- 50,000 a year, for the second reduction of a small servo: 0.37 N m at stall, about 1,000 rpm.
- Datum: the gear deck's top face, on this wheel's axis, z up.
- A fixed turret, 7.4 mm across, stands on the axis up to z 5.2. The wheel has to mesh lower down than that.
- Driving pinion: hardened steel, 11 teeth, module 0.3, 20°, shift +0.45; 9.0 mm away, z 1.3 to 3.65. The ratio is 49 to 11.
- Own pinion: hardened steel. Its 10 teeth (module 0.4, 20°, shift +0.45) run down as a stub, turned to 4.4 mm, from z 7.95 to 5.25. It alone runs on the axis pin.
- Also near: a wheel that passes under, up to z 1.3; a 5.9 mm pinion 9.0 mm away from z 3.7 up; a wheel above z 8.45.
- Greased; −10 to 60 °C.

The teeth sit low and the only support sits high, with a turret between, so the wheel becomes a hat. Its brim carries 49 teeth, 1.7 mm wide, at the height of the driving pinion. Its crown grips the stub above the turret.

The hat is 10 mm across outside and 8 mm inside. That leaves a 1 mm wall, 0.3 mm clear of the turret and about 1 mm clear of the neighbouring pinion. The crown is 2.65 mm thick and grips most of the stub, which keeps the brim from tilting.

At stall the teeth carry 0.37/0.00735 = 50 N. Phosphor bronze runs well against the hard pinion and needs no hardening. It is also soft enough to press onto the hard stub with 0.03 mm of grip, in a broached hole of the stub's own tooth form. The brim's roots are loaded past their endurance at stall, which I accept for short bursts.

The hat is turned from both ends, broached and hobbed.

The model, in CadQuery:

```python
"""Second wheel. A hat over the deck's turret, with the teeth on its brim.

Origin: the middle of the brim's lower face, 1.65 above the gear deck's top face.
The z of the pin and of the pinion count from the servo's underside, 25.2 below the deck's top face.
"""

import math
import cadquery as cq

ROOT_FILLET = 0.25


class Gear:
    def __init__(self, module, teeth, shift, backlash=0.01, topped=0, angle=20):  # backlash: off each tooth; topped: off the outside diameter
        self.module, self.teeth, self.shift = module, teeth, shift
        self.backlash, self.topped, self.angle = backlash, topped, angle


SECOND_WHEEL = Gear(0.3, 49, -0.45, 0.06)
SECOND_PINION = Gear(0.4, 10, 0.45, topped=0.04)
EDGE, LEAD_IN = 0.15, 0.3  # broken edges and lead-ins of small turned pieces


class Pinion:
    def __init__(self, gear, stub_d, grip):
        self.gear, self.stub_d, self.grip = gear, stub_d, grip


PINION_2 = Pinion(SECOND_PINION, stub_d=4.4, grip=0.03)  # its long bore and stub keep the hat upright
SECOND_WHEEL_T = 1.7
HAT_D, HAT_BORE, HAT_H, HAT_ROOF, HAT_CHAMFER = 10, 8, 6.3, 2.65, 0.6


def tip_d(gear):
    return gear.module * (gear.teeth + 2 + 2 * gear.shift) - gear.topped


def root_d(gear):
    return gear.module * (gear.teeth - 2.5 + 2 * gear.shift)


def half_tooth(gear, r, thinner):
    """Half the angle that an involute tooth spans at radius r, in degrees."""
    alpha, pitch_r = math.radians(gear.angle), gear.module * gear.teeth / 2
    beta = math.acos(min(1, pitch_r * math.cos(alpha) / r))
    thickness = gear.module * (math.pi / 2 + 2 * gear.shift * math.tan(alpha)) - gear.backlash - thinner
    return math.degrees(thickness / (2 * pitch_r) + math.tan(alpha) - alpha - math.tan(beta) + beta)


def polar(r, angle):
    return r * math.cos(math.radians(angle)), r * math.sin(math.radians(angle))


def teeth(gear, outside=None, thinner=0):
    """Outline of an involute gear with rounded roots, and a tooth on +x."""
    root, high, pitch = (root_d(gear) - min(thinner, 0)) / 2, (outside or tip_d(gear)) / 2, 360 / gear.teeth
    low = root + ROOT_FILLET * gear.module
    flank = [(r, half_tooth(gear, r, thinner)) for r in (low + (high - low) * k / 4 for k in range(5))]
    foot, top = flank[0][1], flank[-1][1]
    outline = cq.Workplane("XY").moveTo(*polar(low, -foot))
    for middle in (k * pitch for k in range(gear.teeth)):
        outline = (
            outline
            .spline([polar(r, middle - half) for r, half in flank[1:]], includeCurrent=True)
            .threePointArc(polar(high, middle), polar(high, middle + top))
            .spline([polar(r, middle + half) for r, half in flank[-2::-1]], includeCurrent=True)
            .threePointArc(polar(root, middle + pitch / 2), polar(low, middle + pitch - foot))
        )
    return outline.close()


def stub_hole(pinion):
    """The toothed hole in a wheel that grips the stub of its pinion."""
    return teeth(pinion.gear, pinion.stub_d - pinion.grip, thinner=pinion.grip)


def stub_mouth(pinion):
    """The cone that leads a pinion's stub into its wheel, from z = 0 up."""
    return cq.Workplane(obj=cq.Solid.makeCone(root_d(pinion.gear) / 2 + LEAD_IN, root_d(pinion.gear) / 2 - EDGE, LEAD_IN + EDGE))


hat = cq.Workplane("XY").circle(HAT_D / 2).extrude(HAT_H).faces(">Z").edges().chamfer(HAT_CHAMFER)

result = (
    teeth(SECOND_WHEEL).extrude(SECOND_WHEEL_T)
    .union(hat)
    .cut(cq.Workplane("XY").circle(HAT_BORE / 2).extrude(HAT_H - HAT_ROOF))
    .cut(stub_hole(PINION_2).extrude(HAT_H))
    .cut(stub_mouth(PINION_2).rotate((0, 0, 0), (1, 0, 0), 180).translate((0, 0, HAT_H)))
)
```
